- One of two arms that join a pool robot's float handle to its hull. The robot is lifted by them: up to 183 N along one arm.
- Datum: pivot axis, X along the arm, Z outward from the robot's middle plane.
- Pivot: 8.4 mm journal, Z 179.4 to 184.5, with a 12 mm washer on its end. The pivots can be set 80 mm askew over a 364 mm span, so the arm must tilt about 12° on the journal.
- Float: its end, 57 x 101 mm with the long side across the arm, seats at X 210, Z 172. Two 4.2 mm screws, 22 mm either side of the centre line.
- Folded back, the arm must land on the 27 mm round nose of a cable gland, 108 mm behind the pivot and 30 mm below it on the robot, which reaches Z 176. It must not land on the cable, which leaves the end of the nose.
- Room: Z 158 to 192.
- Sun and chlorinated water; 12,000 a year.

The arm has to be slim at the pivot and deep at the float, which suits a ribbed shell. It is injection-moulded in ASA, for the sun, with a plain outer face at Z 185 and walls of about 2.5 mm.

At the pivot it is 4.5 mm deep. The eye is recessed to 2.5 mm and bored 0.9 mm over the journal, so it can tilt 13°. Set askew, the pivots also stand √(364² + 80²) = 373 mm apart, 9 mm more than the eyes, so each arm must spring out by some 4 mm. That takes about 30 N at the eye and puts 10 MPa on the shank where it meets the head, which ASA bears. Lifting puts 183 N on 8.4 x 2.5 mm, or 9 MPa.

Behind the eye the back drops to about Z 169 at 108 mm out. The arm's edge therefore meets the nose, which reaches Z 176, with some 7 mm of overlap.

The shank widens toward an oval head, 62 x 106 mm, whose rim encloses the end of the float. A central rib and crossed diagonals stiffen the open back against twist when the handle is askew. Two ribbed bosses take the float's screws.

CAD program (build123d, mm):

```python
"""Handle arm."""

import math
from build123d import *

JOURNAL_D = 8.4
ARM_LENGTH = 210
ARM_FACE = 185
ARM_BACK = 180.5
ARM_WALL = 2.5
HEAD_LONG, HEAD_WIDE, HEAD_BACK, FLOAT_SCREW_Y = 106, 62, 167, 22
FLOAT_FLOOR = 172
PILOT = {2.9: 2.3, 3.5: 2.8, 4.2: 3.3, 4.8: 3.8}  # cored holes for thread-forming screws
CUT = Mode.SUBTRACT


def tan(degrees):
    return math.tan(math.radians(degrees))


def rect(wide, high, r=0, at=(0, 0)):
    return [(at[0] + sx * wide / 2, at[1] + sy * high / 2, r) for sx, sy in ((1, -1), (1, 1), (-1, 1), (-1, -1))]


def oval(wide, high, at=(0, 0)):
    return rect(wide, high, min(wide, high) / 2, at)


def outline(corners, inset=0, z=0):
    """A sketch from its corners (x, y, radius), with every side moved inward by inset."""
    spots = [Vector(c[0], c[1], z) for c in corners]
    hand = math.copysign(1, sum(a.cross(b).Z for a, b in zip(spots, spots[1:] + spots[:1])))
    turns = []
    for k, spot in enumerate(spots):
        a, b = (spot - spots[k - 1]).normalized(), (spots[(k + 1) % len(spots)] - spot).normalized()
        spot += Vector(-a.Y - b.Y, a.X + b.X) * (hand * inset / (1 + a.dot(b)))
        bend = math.atan2(a.cross(b).Z, a.dot(b))
        r = max(corners[k][2] - inset * math.copysign(1, bend * hand), 0.2) if corners[k][2:] and corners[k][2] else 0
        leg = r * math.tan(abs(bend) / 2)
        turns.append((spot - a * leg, spot + (b - a).normalized() * (r / math.cos(bend / 2) - r) if r else None, spot + b * leg))
    edges = []
    for (start, middle, end), following in zip(turns, turns[1:] + turns[:1]):
        if middle is not None:
            edges.append(Edge.make_three_point_arc(start, middle, end))
        if (following[0] - end).length > 1e-6:
            edges.append(Edge.make_line(end, following[0]))
    return Face(Wire(edges))


def tapered(corners, z0, z1, draft=1, inset=0, edge=0):
    """The sketch extruded from z0 to z1 with draft; edge rounds its far end."""
    near, far = outline(corners, inset, z0), outline(corners, inset + abs(z1 - z0) * tan(draft), z1)
    solid = Solid.make_loft([near.outer_wire(), far.outer_wire()], ruled=True) if draft else Solid.extrude(near, (0, 0, z1 - z0))
    return solid.fillet(edge, [e for e in solid.edges() if abs(e.position_at(0.5).Z - z1) < 1e-4]) if edge > 0 else solid


def across(corners, half=400, inset=0):
    """A side view (x, z, radius) extruded along Y."""
    return Plane.XZ.location * tapered(corners, -half, half, 0, inset)


def turned(section):
    """A half section (r, z, radius) revolved about Z."""
    return Solid.revolve(Plane.XZ.location * outline(section), 360, Axis.Z)


def peg(d, z0, z1, at=(0, 0), draft=0.5):
    """A round boss or core pin, d across at z0 and drafted toward z1."""
    return Pos(*at) * turned([(0, z0), (d / 2, z0), (d / 2 - abs(z1 - z0) * tan(draft), z1), (0, z1)])


def rod(d, z0, z1, at=(0, 0)):
    return peg(d, z0, z1, at, 0)


def brick(x0, x1, y0, y1, z0, z1):
    return Solid.make_box(abs(x1 - x0), abs(y1 - y0), abs(z1 - z0), Plane((min(x0, x1), min(y0, y1), min(z0, z1))))


def rib(a, b, thick, z0, z1, draft=0.5):
    """A rib from a to b, thick at its root z0."""
    run = (b[0] - a[0], b[1] - a[1])
    return Pos((a[0] + b[0]) / 2, (a[1] + b[1]) / 2) * Rot(0, 0, math.degrees(math.atan2(run[1], run[0]))) * tapered(rect(math.hypot(*run), thick), z0, z1, draft)


def cut(*solids):
    add(list(solids), mode=CUT)


def join(*solids):
    add(list(solids))


HEAD = oval(HEAD_WIDE, HEAD_LONG, (ARM_LENGTH, 0))
SHANK = [(-12.5, -11.7, 12), (ARM_LENGTH - 20, -26, 0), (ARM_LENGTH - 20, 26, 0), (-12.5, 11.7, 12)]
ARM_TAPER = [(-60, ARM_BACK), (10, ARM_BACK), (32, ARM_BACK - 10), (ARM_LENGTH - HEAD_WIDE / 2 - 2, HEAD_BACK), (300, HEAD_BACK), (300, 0), (-60, 0)]  # deep enough to land on the nose of the gland, not on the cable


def arm_sketch():
    """Shank and head, blended where they meet."""
    sketch = outline(SHANK, 0, HEAD_BACK).fuse(outline(HEAD, 0, HEAD_BACK)).clean().face()
    return sketch.fillet_2d(8, [corner for corner in sketch.vertices() if 23 < abs(corner.Y) < 27 and corner.X < ARM_LENGTH])


inner, eye = ARM_FACE - ARM_WALL, ARM_BACK + ARM_WALL
with BuildPart() as arm:
    extrude(arm_sketch(), ARM_FACE - HEAD_BACK, (0, 0, 1), taper=1)
    fillet(arm.edges().group_by(Axis.Z)[-1], 3)
    room = tapered(SHANK, HEAD_BACK - 1, inner, 1, ARM_WALL, 0.6).cut(tapered(HEAD, inner + 1, HEAD_BACK - 2, 0.5, 0.1), brick(-20, 9.5, -20, 20, 0, ARM_FACE))
    cut(room, tapered(HEAD, HEAD_BACK - 1, inner, 1, 2.2, 0.8))
    bays = range(20, ARM_LENGTH - 50, 50)
    spread = lambda x: 10.8 + x * 0.07
    join(*[rib((x, s * spread(x)), (x + 50, -s * spread(x + 50)), 1.6, inner + 0.5, HEAD_BACK + 1) for x in bays for s in (-1, 1)], rib((8, 0), (ARM_LENGTH - HEAD_WIDE / 2 + 1, 0), 1.7, inner + 0.5, HEAD_BACK + 0.5))
    cut(across(ARM_TAPER))
    cut(rod(JOURNAL_D + 0.9, ARM_BACK - 1, ARM_FACE), peg(14, ARM_FACE + 1, eye, draft=3))  # the eye rocks 13 degrees on its journal
    for y in (-FLOAT_SCREW_Y, FLOAT_SCREW_Y):  # the float is screwed down on these ribs
        join(peg(8.6, inner + 0.5, FLOAT_FLOOR, (ARM_LENGTH, y)), rib((ARM_LENGTH - HEAD_WIDE / 2 + 1.2, y), (ARM_LENGTH + HEAD_WIDE / 2 - 1.2, y), 1.7, inner + 0.5, FLOAT_FLOOR))
        cut(peg(PILOT[4.2], FLOAT_FLOOR - 1, inner, (ARM_LENGTH, y)))

result = arm.part
```
